The digging rotor of a trencher is engaged by sliding a gear sideways into this pinion, which sits on a 30 mm shaft against a 6206 bearing's inner ring and brings in up to 161 N m at 1,090 rpm. From that ring's face, the sliding gear (module 4, 41 teeth with their leading ends pointed to ridges about 0.6 mm wide, 122 mm away) lies between 17 and 40 mm when it drives, and withdraws until its nearest face is at 51 mm; the case wall fills the first 8 mm, with a 56 mm opening. Shifting is done by hand with the shaft at rest, in splash oil, and the teeth must find their gaps without hunting; one goes into each of 300 machines a year.

A centre distance of 122 mm with 41 teeth leaves 20 teeth for the pinion. They run from 14 to 43 mm: about 3 mm past the sliding gear at each end, and 8 mm short of it when it is withdrawn.

Flat tooth ends would meet flat and block the lever. So the end that the gear enters is pointed: a 90 degree V is milled along every gap, leaving a ridge about 0.6 mm wide at the tooth tips. It meets the sliding gear's own ridges, and the slopes of both turn the teeth into the gaps; a flat end on either gear would still block. The V is about 3 mm deep at the pitch circle's flanks, so it uses up only the extra length and the sliding gear keeps its contact.

The tooth force is 161 / 0.040 = 4,000 N. Case-hardened 16MnCr5 suits both that and the knocks of shifting; the teeth are hobbed, then ground after hardening. A 46 mm hub passes through the wall to the bearing and lengthens the bore to 43 mm. That takes two 8 × 36 keys, which see 85 MPa.

The part in CadQuery (millimetres):

```python
"""Input pinion. The face of the bearing's inner ring is at z = 70, and distances from it run down z."""

import math
import cadquery as cq


def polar(centre, radius, angle):
    return (centre[0] + radius * math.cos(math.radians(angle)), centre[1] + radius * math.sin(math.radians(angle)))


EDGE = 0.5
KEY = {22: (6, 6, 3.5), 30: (8, 7, 4), 35: (10, 8, 5), 40: (12, 8, 5)}  # DIN 6885 by shaft: width, height, depth in the shaft
WORK_MODULE = 4
INPUT_TEETH = 20
BACKLASH = 0.2
CASE_HALF = 85
SPIGOT_END = 70
WORK_FACE = (27, 56)
BORE = 30
HUB = 46


def teeth_of(sketch, module, teeth):
    """Involute teeth of 20 degrees, the first on +x."""
    pitch = module * teeth / 2
    base, tip, root = pitch * math.cos(math.radians(20)), pitch + module, pitch - 1.25 * module
    involute = lambda r: math.sqrt(max((r / base) ** 2 - 1, 0)) - math.acos(min(base / r, 1))
    half = lambda r: math.degrees((math.pi * module / 2 - BACKLASH) / (2 * pitch) + involute(pitch) - involute(r))
    radii = [base + (tip - base) * (k / 5) ** 1.5 for k in range(6)]
    for k in range(teeth):
        middle, after = 360 * k / teeth, 360 * (k + 1) / teeth
        rise, fall = ([polar((0, 0), r, middle + side * half(r)) for r in radii] for side in (-1, 1))
        a, b = middle + half(base), after - half(base)
        floor = polar((0, 0), root, (a + b) / 2)
        sketch = (
            sketch.spline(rise)
            .threePointArc(polar((0, 0), tip, middle), fall[-1])
            .spline(fall[::-1])
            .bezier([polar((0, 0), base, a), polar((0, 0), root, a), floor])
            .bezier([floor, polar((0, 0), root, b), polar((0, 0), base, b)])
        )
    return sketch.wire()


def keyway_reach(shaft):
    return shaft / 2 + KEY[shaft][1] - KEY[shaft][2] + 0.3


def pointing(module, teeth):
    """The 90 degree V along each tooth gap that points the teeth: the radii that it runs between, and its depth."""
    tip = module * (teeth / 2 + 1)
    return tip - 2 * module, tip + 2 * module, round(math.pi * tip / teeth - 0.3, 1)


def make_input_pinion():
    tip = WORK_MODULE * (INPUT_TEETH + 2) / 2
    low, high = WORK_FACE
    part = (
        cq.Workplane("XZ")
        .polyline([(BORE / 2, low), (tip, low), (tip, high), (HUB / 2, high), (HUB / 2, SPIGOT_END), (BORE / 2, SPIGOT_END)])
        .close()
        .revolve(360, (0, 0), (0, 1))
    )
    # every rim but the inside corner between hub and teeth
    part = (
        part.edges("%CIRCLE")
        .filter(lambda e: e.radius() > tip - 1 or abs(e.Center().z - high) > 0.01)
        .chamfer(EDGE)
    )

    gaps = teeth_of(cq.Workplane("XY").circle(WORK_MODULE * INPUT_TEETH), WORK_MODULE, INPUT_TEETH).extrude(CASE_HALF)
    part = part.cut(gaps)

    # DIN 6885 keyways, two opposite each other
    keyways = cq.Workplane("XY").box(2 * keyway_reach(BORE), KEY[BORE][0], CASE_HALF, centered=(True, True, False))
    part = part.cut(keyways)

    near, far, deep = pointing(WORK_MODULE, INPUT_TEETH)
    width = 2 * (deep + 1)
    groove = (
        cq.Workplane("XY", origin=((near + far) / 2, 0, low - 1))
        .slot2D(far - near + width, width)
        .extrude(deep + EDGE, taper=45)
    )
    for k in range(INPUT_TEETH):
        part = part.cut(groove.rotate((0, 0, 0), (0, 0, 1), 360 * (k + 0.5) / INPUT_TEETH))
    return part


result = make_input_pinion()
```
